Under a small robot's axle tube sits a finger lever that frees the parking brakes. Its stem passes through the tube's wall, and this part guides and seals it there.

Sizes are measured from the tube's axis, along the stem:
- Tube: 80 mm outside, 2.5 mm wall, with a 15 mm hole at its lowest point. Along the tube, 14 mm to each side of that hole's centre, the wall has a tapped M3 hole.
- Stem: stainless steel, 9.8 mm, with an O-ring 7.5 x 1.5 in a groove that starts at 33.
- Inside the tube, a 13 mm collar on the stem faces outward at 29.8. Outside, the lever's inner face lies at 43.7. This part keeps the stem in place between them.
- This part is pushed onto the stem from the stem's outer end, and both then go into the tube together from below.

It turns by hand a quarter turn, a few times a month, without grease. Road splash hits it. Volume: 1,000 a year.

Acetal runs dry on stainless steel and doesn't rust, which suits a stem that is seldom turned and often wet. Moulding gives the curved saddle that beds on the tube in sealant; the bore is then reamed to 10 mm, because a drafted hole would not seal evenly.

The bush reaches from 30 to 43.5 mm, so the collar and the lever each have 0.2 mm of play. Past the cone at its inner end, that leaves about 12 mm to guide the 9.8 mm stem. Its spigot, 14.8 mm across, centres it in the tube's hole.

The inner end of the bore opens in a 20 degree cone, without which the edge would cut the O-ring as the bush is pushed over it. The saddle measures 40 x 19 mm, with its length along the tube. Two M3 screws hold it, their heads in wells so that they stay clear of the lever.

CAD program (CadQuery, mm):

```python
"""Release bush. Bedded on the tube in sealant. Drawn upside down: z is the distance below the tube's axis, x runs along the tube."""

import math
import cadquery as cq

draft, rib_draft = 1.5, 0.6  # degrees
m3_clear = 3.2
tube_d = 80
release_hole = 15
release_bore = 10
release_foot = 30
release_face = 43.5
release_saddle, release_screws, release_well = (40, 19, 5), (-14, 14), (6.2, 1.8)  # length, width, corner; M3 in the tube's wall


def tan(degrees):
    return math.tan(math.radians(degrees))


def level(z):
    return cq.Workplane("XY", origin=(0, 0, z))


release_seat = release_face - release_well[1]

(long, wide, corner), r = release_saddle, tube_d / 2
screws = [(x, 0) for x in release_screws]

# The saddle has its nominal size at the face and narrows towards it
saddle_height = release_face - (r - 2)
grow = saddle_height * tan(draft)
saddle_outline = (
    cq.Sketch()
    .rect(long + 2 * grow, wide + 2 * grow)
    .vertices()
    .fillet(corner + grow)
)
saddle = level(r - 2).placeSketch(saddle_outline).extrude(saddle_height, taper=draft)
tube = cq.Workplane("YZ").circle(r).extrude(long, both=True)

# The spigot narrows towards its foot
spigot_length = r + 1 - release_foot
spigot = (
    level(release_foot)
    .circle((release_hole - 0.2) / 2 - spigot_length * tan(rib_draft))
    .extrude(spigot_length, taper=-rib_draft)
)

# The bore, with a lead-in at the foot
bore = level(release_foot).circle(release_bore / 2).extrude(20)
lead_in = (
    level(release_foot)
    .circle((release_bore - 0.5) / 2 + 2 * tan(20))
    .extrude(2, taper=20)
)

# Screw holes and the wells for their heads
holes = level(r - 1).pushPoints(screws).circle(m3_clear / 2).extrude(5)
wells = (
    level(release_seat)
    .pushPoints(screws)
    .circle(release_well[0] / 2)
    .extrude(3, taper=-draft)
)

result = (
    saddle.cut(tube)
    .union(spigot)
    .cut(lead_in)
    .cut(bore)
    .cut(holes)
    .cut(wells)
)
```
